A crane lifts a pipeline machine of up to 2,100 kg by a single eye on top of its frame. Positions are given along the machine from the front face of its head (rearward negative), and upward from its axis.

The eye stands on a steel bar, 50 mm wide, whose top is at 446 mm. The bar is free from −300 to −660 mm. The centre of mass lies at −510 mm.

It must take a 3.25 t bow shackle: pin 19 mm, jaw about 27 mm wide, eyes about 40 mm across, which must turn freely over the bar. In the pipe the eye has to stay below 530 mm. It is welded on and lives outdoors. 30 a year.

The hole goes over the centre of mass, at −510 mm, so that the machine hangs level. It is 21 mm wide for the 19 mm pin. Its centre is 29 mm above the bar, at 475 mm. A height of 21 mm, only 1 mm more than the shackle's 20 mm eye radius, would be too low. A 6 mm fillet weld along the foot is still 2.5 mm high where the shackle's eyes begin, 13.5 mm from the plate's middle, and they would clear the bar by 2 mm at most, with the pin at the top of its hole. At 29 mm the shackle clears the whole weld by 2 mm even with its pin at the bottom of the hole, and the eye, with its top edge at 500 mm, stays below 530 mm.

I cut the eye from 20 mm S355 plate, which fits the jaw with room to tilt. At 20.6 kN the pin bears 20,600/(19 × 20) = 54 MPa. Above the hole 14.5 mm of metal remain, and shear there is 20,600/(2 × 14.5 × 20) = 36 MPa.

The foot uses the whole free 360 mm of the bar. The long weld carries little per millimetre, and the plate stiffens the bar where it is pulled. From 15 mm at the ends the edge rises gently to the top at 500 mm, so nothing catches on it. One laser-cut outline does it all.

CAD program (build123d, mm):

```python
"""Lifting eye, lying flat: X is the place along the machine, Y the height above its axis, and Z runs through the plate."""

from build123d import *

CRADLE_T = 20
SLING_X, SLING_Z, SLING_HOLE, SLING_R, SLING_FOOT = -510, 475, 21, 25, (-660, -300)  # over the centre of mass, for a 3.25 t shackle, whose eyes clear the weld at the foot
TOP_PIVOT = (-795, 426)
SPINE_H = 40
UP = (0, 0, 1)
BASE = (Align.CENTER, Align.CENTER, Align.MIN)


def at(origin=(0, 0, 0), z=UP, x=None):
    return Location(Plane(origin=origin, z_dir=z, x_dir=x))


def drill(holes):
    """Cuts drilled, reamed and tapped holes into the piece that is being built."""
    tools = []
    for h in holes:
        r = (h.tap or h.d) / 2
        mouth = [(h.sink / 2 + 0.5, -0.5), (r, h.sink / 2 - r)] if h.sink else [(r, -0.5)]
        thread = [(r, h.tap_depth), (h.d / 2, h.tap_depth)] if h.tap else []
        side = [(0, -0.5), *mouth, *thread, (h.d / 2, h.depth), (0, h.depth + 0.3 * h.d)]
        section = Face(Wire.make_polygon([(x, 0, z) for x, z in side]))
        tools.append(at(h.at, h.along) * Solid.revolve(section, 360, Axis.Z))
    add(tools, mode=Mode.SUBTRACT)


def outline(*corners):
    """A polygon: corners (x, y), or (x, y, radius)."""
    with BuildSketch() as shape:
        with BuildLine():
            Polyline(*[c[:2] for c in corners], close=True)
        make_face()
        for x, y, radius in (c for c in corners if c[2:]):
            fillet(shape.vertices().sort_by_distance((x, y, 0))[0], radius)
    return shape.sketch


def plate(sketch, thickness, holes=(), cut=()):
    """A piece of plate, with round holes (centres, diameter) that are cut and holes that are drilled."""
    with BuildPart() as part:
        extrude(sketch, thickness, dir=UP)
        for points, d in cut:
            with Locations(*points):
                Cylinder(d / 2, thickness, align=BASE, mode=Mode.SUBTRACT)
        if holes:
            drill(holes)
    return part.part


(back, front), foot, top = SLING_FOOT, TOP_PIVOT[1] + SPINE_H / 2, SLING_Z + SLING_R
shape = outline((back, foot), (front, foot), (front, foot + 15), (SLING_X + SLING_R, top, 40), (SLING_X - SLING_R, top, 40), (back, foot + 15))

result = plate(shape, CRADLE_T, cut=[([(SLING_X, SLING_Z)], SLING_HOLE)])
```
